The front cover of an outdoor instrument has a glass window, put in from behind. Your part clamps it. Datum: a step inside the aluminium cover, facing backward; distances run backward from there.

Behind the step the cover has an M90 x 2 thread, with a 3 mm run-out next to the step. In front of it lies an 81 mm recess for the glass, a disc of 78 x 8 mm on a silicone seal. The glass's back ends up 4.2 mm behind the datum. On it lies a silicone cushion, 80.6 mm outside, 66 mm inside and 1.5 mm thick, to be pressed to 1.2 mm, no more and no less.

The instrument's housing begins 11 mm behind the datum, and a display frame up to 62.6 mm across reaches forward to 5.9 mm behind the datum. It is fitted once, from behind, and must not work loose between -20 and 45 °C. We need 2,000 a year.

The squeeze should not depend on how hard someone tightens, so the ring stops on the cover's step. From that stop, the face that presses the cushion lies 5.4 mm back: 4.2 mm to the glass plus 1.2 mm of cushion.

That makes it a cupped ring, turned in 6061-T6, which expands much like the cover. It is 10 mm thick, 1 mm short of the housing. An 81 mm counterbore forms a skirt round glass and cushion. The bore is 66 mm, level with the cushion's, and clears the display frame by 1.7 mm all round.

The M90 thread engages over 7 mm, in front of which the cover's run-out begins. A 1 mm chamfer starts it.

Two 4 mm holes, 3 mm deep on a 76 mm circle, take a pin spanner from behind. They stop 1.6 mm short of the counterbore. Locking compound on the thread keeps the ring from working loose.

CAD program (OpenSCAD, mm):

```openscad
// Window ring. z = 0 is its back; its front, at z = RING_T, stops on the cover's step.
// STEP_Z and SEAT_Z (the seat of the glass's seal) are heights in the cover, forward from its rim.

$fn = 180;

COVER_THREAD = 90;
STEP_Z = 31;
SEAT_Z = 36;
GLASS_T = 8;
GLASS_SEAT_D = 81;
LIP_SET = 1.2;
RING_BORE = 66;
RING_T = 10;
PIN_HOLE = 4;
PIN_DEPTH = 3;
PIN_R = 38;
GLASS_Z = SEAT_Z - LIP_SET - GLASS_T;
RING_SKIRT = STEP_Z - GLASS_Z + LIP_SET;
CHAMFER = 1;
eps = 0.01;

module blank() {
    cylinder(d = COVER_THREAD, h = RING_T - CHAMFER);
    translate([0, 0, RING_T - CHAMFER])
        cylinder(d1 = COVER_THREAD, d2 = COVER_THREAD - 2 * CHAMFER, h = CHAMFER);
}

difference() {
    blank();
    translate([0, 0, -eps])
        cylinder(d = RING_BORE, h = RING_T + 2 * eps);
    translate([0, 0, RING_T - RING_SKIRT])
        cylinder(d = GLASS_SEAT_D, h = RING_SKIRT + eps);
    for (a = [0, 180])  // for a pin spanner
        rotate([0, 0, a])
            translate([PIN_R, 0, -eps])
                cylinder(d = PIN_HOLE, h = PIN_DEPTH + eps);
}
```
